Dust must be kept out of the encoder space of a servo motor, at the joint between a cast housing and its cover, and this gasket does that. Seen from the shaft axis, the cover's rim is 87 mm wide at the cheeks and 71 mm at the top, and runs from y = −43.5 to 42.3. Four screws at (±29.7, 34.2) and (±39.6, −23.2) pass through 6 mm stand-offs, which hold the faces 0.7 mm apart. The housing's land is 2.3 mm wide or more along the top. At each lower screw the cavity wall slants past, and leaves 1.5 mm between itself and the stand-off. The joint is opened for service and reaches about 100 °C. 10,000 a year.

The gap is fixed at 0.7 mm, so a 1 mm closed-cell silicone foam is squeezed by 30%. It needs little force from four small screws, bears the heat, and is cut flat on a steel-rule die.

Outside, it follows the cover's rim. At the two upper screws there is room for closed 6.1 mm holes round the stand-offs, and these locate the gasket. At the lower screws such a hole would leave a web of only 0.8 mm towards the outer edge, which would tear. There the corner is cut away and the gasket passes inside the screw.

That strip is about 2.5 mm wide. Only 1.5 mm of it rests on the land and the rest overhangs the cavity, which makes the strip easier to handle but seals nothing. This is the joint's weakest place.

The model, in CadQuery:

```python
"""Cover gasket."""

from math import copysign, radians, tan
import cadquery as cq

STOCK = 0.5  # machining stock on the die castings
HOUSING_AF = 88.6
HOUSING_D = 86
RIB_SPAN = 56
REAR_L = 35.5
REAR_STEP = 0.25
REAR_DRAFT = 0.9
PAD_W, CHEEK_TOP, FOOT_W, FOOT_SLOPE = 72.6, 17.9, 33, 24
REAR_WALL, PAD_RIB, COVER_BOSS_R = 3.2, (5, 7.3), 3  # the ribs take the inner connector screws
GASKET_T = 1
GASKET_LIP = 2
GASKET_HOLE = 6.1
LAND_RISE = 3.7  # the cavity's wall slants past the lower screws, and leaves the gasket a land inside their stand-offs
COVER_TOP = 42.3
COVER_SCREWS = [(side * x, y) for x, y in ((29.7, 34.2), (39.6, -23.2)) for side in (1, -1)]


def mirrored(half):
    """Corners of an outline that is symmetric about the y axis, from those of its right half."""
    return half + [(-x, y, *radius) for x, y, *radius in reversed(half)]


REAR_TAPER = REAR_STEP + (REAR_L + STOCK) * tan(radians(REAR_DRAFT))  # what step and draft take off each side


def rear_plan(inset, top):
    """The rear housing's outline, inset all round, as a sheet of the gasket's thickness: connector pad, two cheeks and a foot."""
    side, pad, ring, low = HOUSING_AF / 2 - inset, PAD_W / 2 - inset, HOUSING_D / 2 - inset, inset - RIB_SPAN / 2
    foot = FOOT_W / 2 - inset * tan(radians(45 - FOOT_SLOPE / 2))
    spread = 12 * tan(radians(FOOT_SLOPE))
    pad_sheet = cq.Workplane("XY").box(2 * pad, top, GASKET_T, centered=(True, False, False))
    cheeks = cq.Workplane("XY", origin=(0, low, 0)).box(
        2 * side, CHEEK_TOP - inset - low, GASKET_T, centered=(True, False, False)
    )
    foot_sheet = (
        cq.Workplane("XY")
        .polyline([(-foot, -side), (foot, -side), (foot + spread, 12 - side), (-foot - spread, 12 - side)])
        .close()
        .extrude(GASKET_T)
    )
    return (
        cq.Workplane("XY")
        .moveTo(-ring, 0)
        .threePointArc((0, -ring), (ring, 0))
        .close()
        .extrude(GASKET_T)
        .union(pad_sheet)
        .union(cheeks)
        .union(foot_sheet)
        .edges("|Z")
        .fillet(2)
    )


def cavity_plan(boss):
    """The mouth of the encoder cavity, which keeps clear of the cover's screws by boss."""
    side, pad, cheek = [size - REAR_TAPER - REAR_WALL for size in (HOUSING_AF / 2, PAD_W / 2, CHEEK_TOP)]
    (high_x, high_y), (_, low_y) = COVER_SCREWS[::2]
    tip = HOUSING_AF / 2 - PAD_RIB[1]
    corners = mirrored([(9, -side, 4), (24, -31.3, 20), (side, low_y + boss + LAND_RISE, 2), (side, cheek, 2), (pad, cheek, 4),
                        (pad, high_y - boss, 2), (high_x - boss, high_y - boss, 3), (high_x - boss, tip, 2)])
    cavity = cq.Workplane("XY").polyline([(x, y) for x, y, _ in corners]).close().extrude(GASKET_T)
    for x, y, radius in corners:
        cavity = cavity.edges(cq.selectors.NearestToPointSelector((x, y, GASKET_T / 2))).fillet(radius)
    return cavity


def gasket_rim():
    """The cover's outline, less the two corners where a hole would leave too thin a web."""
    reliefs = (
        cq.Workplane("XY")
        .pushPoints([(x + copysign(GASKET_HOLE / 2, x), y - GASKET_HOLE / 2) for x, y in COVER_SCREWS[2:]])
        .rect(2 * GASKET_HOLE, 2 * GASKET_HOLE)
        .extrude(GASKET_T)
        .edges("|Z")
        .fillet(GASKET_HOLE / 2)
    )
    return rear_plan(REAR_TAPER, COVER_TOP).cut(reliefs)


holes = cq.Workplane("XY").pushPoints(COVER_SCREWS[:2]).circle(GASKET_HOLE / 2).extrude(GASKET_T)

result = gasket_rim().cut(cavity_plan(COVER_BOSS_R + GASKET_LIP)).cut(holes)
```
